A solid tyre on a steel wheel has to be carried and driven by a short shaft; this part joins them. Distances run outward from the front face of a 6209 bearing, whose inner ring is 57 mm across and must be clamped by this part. The shaft has a 48.06 mm seat, a 14 x 9 x 32 mm key centred at 21 mm and sunk 5.5 mm, and a 58 mm head at 40 mm. The wheel's 8 mm disc lies from 32 to 40 mm, with a 94.2 mm centre hole and six M12 bolts on a 140 mm circle; its barrel is 208 mm inside. Behind, on a 115 mm circle, are M10 and M8 socket heads up to 10 mm high; the four M8 screws go in last, with this part in place. Peak torque is 300 N m, load up to 1,100 kg. Eighty a year.

Everything here is round about one axis, so the hub is turned from C45 bar.

It is 40 mm long and fills the space between bearing and shaft head. Its nose is 57 mm across, to press on the inner ring only, and widens to an 80 mm body. The 170 mm flange lies from 18 to 32 mm: 8 mm clear of the screw heads behind, inside the wheel's barrel, and thick enough for six M12 threads. A 94 mm pilot in front centres the wheel.

Four 15 mm holes in the flange let the M8 screws and their 13 mm heads through, so the shaft goes in with its hub already pressed on.

The 48 mm bore is ground for a 0.06 mm press fit, and its keyway is broached. If the key took all the torque, 300 N m / 24 mm = 12.5 kN on 18 x 3.5 mm is 198 MPa, which C45 bears.

In a plain nose the keyway breaks out: its corners lie 28.7 mm from the axis, and the nose's radius is 28.5 mm. That leaves a sliver at most 0.7 mm thick, which can tear off beside the bearing. So before broaching, the nose is milled open there, 14 mm wide and 3 mm deep from its end face; over 90% of that face still presses on the inner ring.

CAD program (OpenSCAD, mm):

```openscad
// Tyre hub. The tie screws go in through its flange.

$fn = 192;
eps = 0.01;

LEAD_IN = 1;
AXLE_KEY = [14, 9, 5.5];
KEY_TOP_PLAY = 0.3;
BIG_BALL = [45, 85, 19, 57];
HOUSING_PCD = 115;
HUB_SEAT = 48;
HUB_L = 40;
HUB_D = 80;
HUB_PILOT = 94;
HUB_FLANGE_D = 170;
HUB_FLANGE_T = 14;
TIE_ACCESS = 15;
WHEEL_PCD = 140;
WHEEL_BOLTS = 6;
WHEEL_HOLE_D = 12;
RIM_DISC = 8;

SEAT_EDGE = 0.5;
NOSE_NOTCH = 3;  // depth from the end face; the keyway would leave a sliver of the nose here
HUB_FACE = HUB_L - RIM_DISC;
FLANGE_BACK = HUB_FACE - HUB_FLANGE_T;
FLANGE_FILLET = 3;

// (radius, z) corners, ready to revolve about Z.
HUB_BACK = [
    [BIG_BALL[3] / 2, 0],
    [BIG_BALL[3] / 2, 2],
    [HUB_D / 2, 6],
    for (a = [180:-5:90])
        [HUB_D / 2 + FLANGE_FILLET * (1 + cos(a)), FLANGE_BACK - FLANGE_FILLET * (1 - sin(a))],
    [HUB_FLANGE_D / 2 - LEAD_IN, FLANGE_BACK],
    [HUB_FLANGE_D / 2, FLANGE_BACK + LEAD_IN]
];
HUB_FRONT = [
    [HUB_FLANGE_D / 2, HUB_FACE - LEAD_IN],
    [HUB_FLANGE_D / 2 - LEAD_IN, HUB_FACE],
    [HUB_PILOT / 2, HUB_FACE],
    [HUB_PILOT / 2, HUB_L - LEAD_IN],
    [HUB_PILOT / 2 - LEAD_IN, HUB_L]
];
HUB_INSIDE = [
    [HUB_SEAT / 2 + LEAD_IN, HUB_L],
    [HUB_SEAT / 2, HUB_L - LEAD_IN],
    [HUB_SEAT / 2, SEAT_EDGE],
    [HUB_SEAT / 2 + SEAT_EDGE, 0]
];

function key_reach(d, key) = d / 2 - key[2] + key[1] + KEY_TOP_PLAY;

module polar(pcd, count, start = 0) {
    for (k = [0:count - 1])
        rotate([0, 0, start + k * 360 / count])
            translate([pcd / 2, 0, 0])
                children();
}

// A slot from the axis toward +X, open at the end face.
module keyway(key_w, reach, depth) {
    translate([0, -key_w / 2, -eps])
        cube([reach, key_w, depth + eps]);
}

module hole(d) {
    translate([0, 0, -eps])
        cylinder(d = d, h = HUB_L + 2 * eps);
}

difference() {
    rotate_extrude()
        polygon(concat(HUB_BACK, HUB_FRONT, HUB_INSIDE));
    keyway(AXLE_KEY[0], HUB_D / 2, NOSE_NOTCH);  // milled before the keyway is broached
    keyway(AXLE_KEY[0], key_reach(HUB_SEAT, AXLE_KEY), HUB_L + eps);
    polar(WHEEL_PCD, WHEEL_BOLTS, 30)
        hole(WHEEL_HOLE_D);
    polar(HOUSING_PCD, 4, 45)
        hole(TIE_ACCESS);
}
```
